Four feet carry a portable voltage stabilizer of up to 10 kg on a floor or bench, so each bears about 25 N. They should grip, and not mark the surface.

Each foot sits under the flat steel base at an M4 thread, 2.1 deep, that is open from below. The thread's axis is 19 from the base's nearest edge. Taking the base's underside as datum, the transformer's bolt head hangs 5.3 below it and must never touch the ground. Cooling air also enters there, through eight 9 mm holes in the middle of the base.

Indoors, 0 to 40 °C. The maker's moulds are plain two-part tools. Quantity: 40,000 a year.

Rubber grips a smooth floor and doesn't scratch it, and a plain round foot comes out of a two-part mould without slides. The compound must be a non-staining one, since common black rubber can leave brown marks on vinyl and lacquer. The foot tapers from 21 at the base to 18.5 at the ground, which lets it leave the mould.

It is 12 high. That keeps the bolt head 12 - 5.3 = 6.7 off the floor and leaves a path for the air under the case.

An M4 screw holds it from below. The recess for head and washer is 10 wide and 8.5 deep, so a 2.6 head on a 0.8 washer stays 5.1 above the ground and can't scratch it. The 3.5 of rubber left above the recess is what the screw clamps; an M4 x 8 still passes right through the 2.1 thread.

The lower edge is rounded by 1.5. About 108 mm² then touches the floor, at 25 / 108 = 0.23 MPa, which is light for rubber.

The model, in build123d:

```python
"""Foot. It stands on the ground at z = 0; the base's underside is at z = 12."""

from build123d import *

FOOT_H = 12
FOOT_D, FOOT_TIP_D, FOOT_EDGE_R = 21, 18.5, 1.5
FOOT_SEAT, FOOT_RECESS = 3.5, 10
CLEAR = {3: 3.4, 4: 4.5, 5: 5.5, 8: 9}
UP = (Align.CENTER, Align.CENTER, Align.MIN)

with BuildPart() as foot:
    Cone(FOOT_TIP_D / 2, FOOT_D / 2, FOOT_H, align=UP)
    fillet(foot.edges().filter_by(GeomType.CIRCLE).sort_by(Axis.Z)[0], FOOT_EDGE_R)
    Cone(FOOT_RECESS / 2 + 0.3, FOOT_RECESS / 2, FOOT_H - FOOT_SEAT, align=UP, mode=Mode.SUBTRACT)
    Hole(CLEAR[4] / 2)

result = foot.part
```
